- Joins a rotor motor, and the spray head under it, to the end of a drone's arm.
- Datum: where the rotor's axis crosses the tube's; x outward, z up.
- Carbon tube: 50 mm outside, ending at x = 47. A lamp plugged into it has M3 threads on both sides at x = 42.
- Motor: flat foot at z = 38, M4 threads at x = ±22, y = ±33.5, and a pilot 37.9 mm wide and 2 mm high. A turning screw head in its middle reaches down to z = 35.7. It needs cooling air from below, through vents 45 to 53 mm from its axis.
- Spray head's mount: top at z = -41, M3 clearance holes at x = -44 and 8, y = ±7. A hose passage of 18 mm leads up into the tube at x = -18.
- Loads: 334 N upward, 15 N m about z.
- Must come off for repair. Low mass.
- 2,000 a year, in pesticide mist.

A split ring grips carbon without loading a hole, and comes off again. Bore 50.1 mm, wall about 4 mm, length 99 mm; a 2 mm slit below is closed by three M4 screws. The lamp's two screws fix its angle.

Ring, neck, deck and lugs share one section, so I extrude it in 6061-T6 with neck and lugs already hollow. A die holds a bore only to some tenths, so this one is extruded 1 mm small and bored to size. Milling then takes out what carries little: two windows of 28 x 34 mm through the sides and six in the deck, of which the four at the corners also let air up to the motor's vents. Anodising comes last, as bare aluminium corrodes against wet carbon.

Under each motor screw an arm remains, 16 mm wide and 6 mm thick. A quarter of the thrust, 84 N, acts 17.5 mm outside the neck: 1,460 / 96 = 15 MPa. The neck's walls are only 3 mm thick and bend harder: with 19 mm from the screw to the middle of a wall, 1,590 / 24 = 66 MPa at most, against a yield strength of 240 MPa. The pilot's seat is 3.5 mm deep and so opens the neck's 3 mm roof; the turning screw head hangs over the hollow, 7.7 mm above the ring.

The lugs end flat at z = -41 and take the mount's M3 threads. The ring is not thinned further, because the pinch screws load it more than flight does; their torque is to be set by test.

The model, in FreeCAD:

```python
"""Motor clamp."""

import math
import FreeCAD as App
import Part
from FreeCAD import Vector

PITCH = {3: 0.5, 4: 0.7, 5: 0.8, 6: 1, 10: 1, 16: 1.5}  # M10 and M16 are fine
CLEAR = {3: 3.4, 4: 4.5, 5: 5.5, 6: 6.6}
UP, DOWN, BOTH = Vector(0, 0, 1), Vector(0, 0, -1), (1, -1)
TUBE_D = 50
TUBE_FIT = 0.1
CLAMP_FROM, CLAMP_TO, CLAMP_R, CLAMP_NECK, DECK_Z, DECK_W, DECK_T = -52, 47, 29, 16, 38, 76, 6
CLAMP_WALL, LUG_HOLLOW, LUG_HOLLOW_Z, DECK_ARM, DECK_WINDOW_R = 3, (8, 9, 2), -34, 16, 4.5  # neck and lugs are hollow, and under the motor the deck is a rim with an arm to each screw
LUG_W, LUG_Z, LUG_X, SLIT, PINCH_X, PINCH_Z = 26, -41, (-49, 42), 2, (-33, 0, 33), -34.5
WINDOW_X = 21
WINDOW_SIZE = (28, 34, 6)
HOSE_BUSH_D = 18
MOTOR_SCREWS = [(a * 22, b * 33.5) for a in BOTH for b in BOTH]
LAMP_SCREW_X = 42
MOUNT_SCREWS = [(a * 26, b * 7) for a in BOTH for b in BOTH]
STALK_X = -18  # the hose passage, and the middle of the spray head's mount
PILOT_D = 38


def outline(points):
    """A face through (x, y) or (x, y, corner radius)."""
    corners = [Vector(p[0], p[1], 0) for p in points]
    bends = []
    for i, p in enumerate(points):
        corner = corners[i]
        if len(p) == 2:
            bends.append((corner,))
            continue
        radius = p[2]
        back = (corners[i - 1] - corner).normalize()
        ahead = (corners[(i + 1) % len(corners)] - corner).normalize()
        half = back.getAngle(ahead) / 2
        reach = radius / math.tan(half)
        middle = corner + (back + ahead).normalize() * (radius / math.sin(half) - radius)
        bends.append((corner + back * reach, middle, corner + ahead * reach))
    edges = []
    for i, bend in enumerate(bends):
        edges.append(Part.LineSegment(bends[i - 1][-1], bend[0]).toShape())
        if len(bend) == 3:
            edges.append(Part.Arc(*bend).toShape())
    return Part.Face(Part.Wire(edges))


def span(size, middle=0):
    return (middle - size / 2, middle + size / 2)


def rounded_rectangle(width, height, radius, x=0, y=0):
    (x0, x1), (y0, y1) = span(width, x), span(height, y)
    return outline([(x0, y0, radius), (x1, y0, radius), (x1, y1, radius), (x0, y1, radius)])


def drill(shape, bores):
    """Cuts holes; a blind one ends in the drill's point, three pitches under its thread."""
    cutters = []
    for at, way, d, depth, kind in bores:
        cutters.append(Part.makeCylinder(d / 2, depth + 0.5, at - way * 0.5, way))
        if kind == "blind tap":
            d, floor = d - PITCH[d], depth + 3 * PITCH[d]
            core = Part.makeCylinder(d / 2, floor, at, way)
            point = Part.makeCone(d / 2, 0, 0.3 * d, at + way * floor, way)
            cutters.append(core.fuse(point))
    return shape.cut(cutters).removeSplitter()


# at, way, d, depth, kind: through, tap, blind tap
CLAMP_HOLES = [
    *[(Vector(x, y, DECK_Z), DOWN, CLEAR[4], DECK_T + 1, "through") for x, y in MOTOR_SCREWS],
    *[(Vector(x, -LUG_W / 2, PINCH_Z), Vector(0, 1, 0), CLEAR[4], LUG_W / 2, "through") for x in PINCH_X],
    *[(Vector(x, LUG_W / 2, PINCH_Z), Vector(0, -1, 0), 4, LUG_W / 2, "tap") for x in PINCH_X],
    *[(Vector(LAMP_SCREW_X, s * CLAMP_R, 0), Vector(0, -s, 0), CLEAR[3], 5, "through") for s in BOTH],
    *[(Vector(STALK_X + x, y, LUG_Z), UP, 3, 8, "blind tap") for x, y in MOUNT_SCREWS]]
CLAMP_WAY = (Vector(STALK_X, 0, LUG_Z), UP, HOSE_BUSH_D, 22, "through")
CLAMP_PILOT = (Vector(0, 0, DECK_Z), DOWN, PILOT_D, 3.5, "through")


def clamp_section():
    """The section, drawn in XY and extruded, then laid along X."""
    length = CLAMP_TO - CLAMP_FROM
    along = Vector(0, 0, length)

    # hollow of the neck, over the wall around the tube
    side, top, wall_r = CLAMP_NECK - CLAMP_WALL, DECK_Z - CLAMP_WALL, TUBE_D / 2 + CLAMP_WALL
    low = math.sqrt(wall_r ** 2 - side ** 2)
    left, right = Vector(-side, low, 0), Vector(side, low, 0)
    arc = Part.Arc(left, Vector(0, wall_r, 0), right).toShape()
    sides = Part.makePolygon([right, Vector(side, top, 0), Vector(-side, top, 0), left])
    hollow = Part.Face(Part.Wire([arc, *sides.Edges])).extrude(along)
    hollow = hollow.makeFillet(CLAMP_WALL / 2, [e for e in hollow.Edges if e.BoundBox.ZLength > length / 2])

    deck = outline([(-DECK_W / 2, DECK_Z, 1), (-DECK_W / 2, DECK_Z - DECK_T, 1), (-CLAMP_NECK, DECK_Z - DECK_T, 3), (-CLAMP_NECK, 20), (CLAMP_NECK, 20),
                    (CLAMP_NECK, DECK_Z - DECK_T, 3), (DECK_W / 2, DECK_Z - DECK_T, 1), (DECK_W / 2, DECK_Z, 1)])
    lugs = outline([(-LUG_W / 2, -20), (-LUG_W / 2, LUG_Z, 1), (LUG_W / 2, LUG_Z, 1), (LUG_W / 2, -20)])
    section = Part.makeCylinder(CLAMP_R, length).fuse([deck.extrude(along), lugs.extrude(along)]).removeSplitter()
    tube = Part.makeCylinder((TUBE_D + TUBE_FIT) / 2, length)
    lug_hollow = rounded_rectangle(*LUG_HOLLOW, 0, LUG_HOLLOW_Z).extrude(along)
    section = section.cut([tube, hollow, lug_hollow]).removeSplitter()
    section.Placement = App.Placement(Vector(CLAMP_FROM, 0, 0), App.Rotation(Vector(1, 1, 1), 120))
    return section


def deck_windows():
    """Three on each side; those at the corners also let the motor's cooling air through."""
    arm, outer = MOTOR_SCREWS[0][0], DECK_W / 2 - CLAMP_WALL
    ends = [CLAMP_FROM + CLAMP_WALL, *span(DECK_ARM, -arm), *span(DECK_ARM, arm), CLAMP_TO - CLAMP_WALL]
    windows = []
    for x0, x1, beside in zip(ends[::2], ends[1::2], (CLAMP_NECK, PILOT_D / 2, CLAMP_NECK)):
        inner = beside + CLAMP_WALL
        for s in BOTH:
            window = rounded_rectangle(x1 - x0, outer - inner, DECK_WINDOW_R, (x0 + x1) / 2, s * (inner + outer) / 2)
            windows.append(window.extrude(Vector(0, 0, DECK_T)).translated(Vector(0, 0, DECK_Z - DECK_T)))
    return windows


def clamp_cuts():
    """Windows through the sides, and the bevelled ends of the lugs."""
    faces = [rounded_rectangle(*WINDOW_SIZE, s * WINDOW_X, 0) for s in BOTH]
    for s, x in zip((-1, 1), LUG_X):
        faces.append(outline([(x, LUG_Z), (x, LUG_Z - 12), (x + s * 24, LUG_Z - 12), (x + s * 24, LUG_Z + 24)]))
    cuts = []
    for face in faces:
        cut = face.extrude(Vector(0, 0, DECK_W))
        cut.Placement = App.Placement(Vector(0, DECK_W / 2, 0), App.Rotation(Vector(1, 0, 0), 90))
        cuts.append(cut)
    return cuts


part = clamp_section()
part = part.cut(clamp_cuts()).removeSplitter()
part = part.cut(deck_windows()).removeSplitter()
slit = Part.makeBox(CLAMP_TO - CLAMP_FROM, SLIT, -LUG_Z, Vector(CLAMP_FROM, -SLIT / 2, LUG_Z))
part = part.cut(slit).removeSplitter()
part = drill(part, [CLAMP_WAY, CLAMP_PILOT, *CLAMP_HOLES])

result = part
Part.show(result)
```
